This upright shaft drives a side brush of a robot vacuum at 160 rpm, with 0.035 N·m in use and 0.2 N·m when hair stalls it. Each machine has two, so we need 100,000 a year.

Heights are in mm above the top of the brush's drive socket:
- Brush below: a square socket, 4 deep and 4.8 wide from top to floor, its corners rounded to a radius of 1.2. A rubber ring of 3 mm bore and 1.8 mm cord sits on the shaft from 0 to 1.9 and keeps the brush on.
- Felt washer: 4.1 bore, 3.3 to 4.3.
- Bronze bush: 4.05 bore, 4.3 to 7.3.
- Gear: 2.9 bore, 10.5 to 19.5. It must stop at exactly 10.5.
- Plain hole in the gearbox: 3.2 bore, 19.7 to 22.3.

The shaft goes in last, from below, through felt and bush into the gear. Dust and damp reach its lower end.

Because the shaft enters through the bush, everything above the bush has to be thinner than its bore. The shaft therefore steps down from 4 to 3 mm at height 10.5. The knurl that grips the gear passes the bush without touching it, and the step stops the gear at the right height.

A plain 3 mm end would be only 0.1 mm tight in the nylon gear's bore and hold by friction alone, which fades as nylon creeps. So a straight knurl of 30 ridges runs from height 11 to 19, 3.1 mm over the crests and 2.9 mm over the roots. Its crests bite 0.1 mm deep into the bore, and it ends 0.7 mm short of the gearbox's plain hole.

At 100,000 a year it is headed from steel wire, which wastes little metal. C10C forms well cold. The thin end is extruded, the head is trimmed to a 4.6 mm square that slides into the socket with 0.1 mm to spare on each side, the ring's groove is formed, the knurl is rolled, and zinc keeps rust off.

The square is 4 mm long, with its corners rounded to 5.6 mm across and its tip tapered to find the socket. The groove behind it is 3.2 mm across and 1.9 mm wide.

The weakest section in the torque's path is the thin end at the knurl's roots, 2.9 mm across. When stalled it sees 16 × 200 ÷ (π × 24.4) = 42 MPa in shear, which is low for this steel.

The model, in CadQuery:

```python
"""Brush shaft. A square head, a groove for the brush's ring, and a thin end with a knurl for the gear"""

import math

import cadquery as cq

GEAR_L = 9
GEAR_Z = 2.8
SHAFT_D = 4
JOURNAL_D = 3
SQUARE = 4.6
SQUARE_L = 4
SQUARE_Z = 12.7
RING_GROOVE = (3.2, 1.9)
KNURL_D, KNURL_Z, KNURL_RIDGES = (3.1, 2.9), (11, 19), 30  # over crests and roots; from and to
BRUSH_CASE_Z = 35


def stepped_end(shoulder, length):
    """A shaft's thin end, whose knurl passes the bearing of the thick part without touching it."""
    r, thin = SHAFT_D / 2, JOURNAL_D / 2
    return [(r, shoulder - 0.15), (r - 0.15, shoulder), (thin, shoulder), (thin, length - 0.4), (thin - 0.4, length), (0, length)]


def brush_shoulder():
    return BRUSH_CASE_Z - SQUARE_Z - GEAR_Z - GEAR_L


def brush_shaft_profile():
    return [(0, -SQUARE_L), (2.1, -SQUARE_L), (2.8, 0.7 - SQUARE_L), (2.8, 0), (SHAFT_D / 2, 0), *stepped_end(brush_shoulder(), BRUSH_CASE_Z - SQUARE_Z - 0.2)]


def knurl_plan():
    """Crests and roots in turn."""
    points = []
    for k in range(2 * KNURL_RIDGES):
        r, angle = KNURL_D[k % 2] / 2, math.pi * k / KNURL_RIDGES
        points.append((r * math.cos(angle), r * math.sin(angle)))
    return points


shaft = cq.Workplane("YZ").polyline(brush_shaft_profile()).close().revolve(360, (0, 0), (0, 1))

square = (
    cq.Workplane("XY")
    .workplane(offset=-SQUARE_L)
    .rect(SQUARE, SQUARE)
    .extrude(SQUARE_L + BRUSH_CASE_Z)
)
shaft = shaft.intersect(square)

ring_groove = cq.Workplane("XY").circle((SHAFT_D + 1) / 2).circle(RING_GROOVE[0] / 2).extrude(RING_GROOVE[1])
shaft = shaft.cut(ring_groove)

# The knurl takes the place of the plain end's skin
knurl_plane = cq.Workplane("XY").workplane(offset=KNURL_Z[0])
knurl_l = KNURL_Z[1] - KNURL_Z[0]
skin = knurl_plane.circle((SHAFT_D + 1) / 2).circle((JOURNAL_D - 1) / 2).extrude(knurl_l)
knurl = knurl_plane.polyline(knurl_plan()).close().extrude(knurl_l)
shaft = shaft.cut(skin).union(knurl)

result = shaft
```
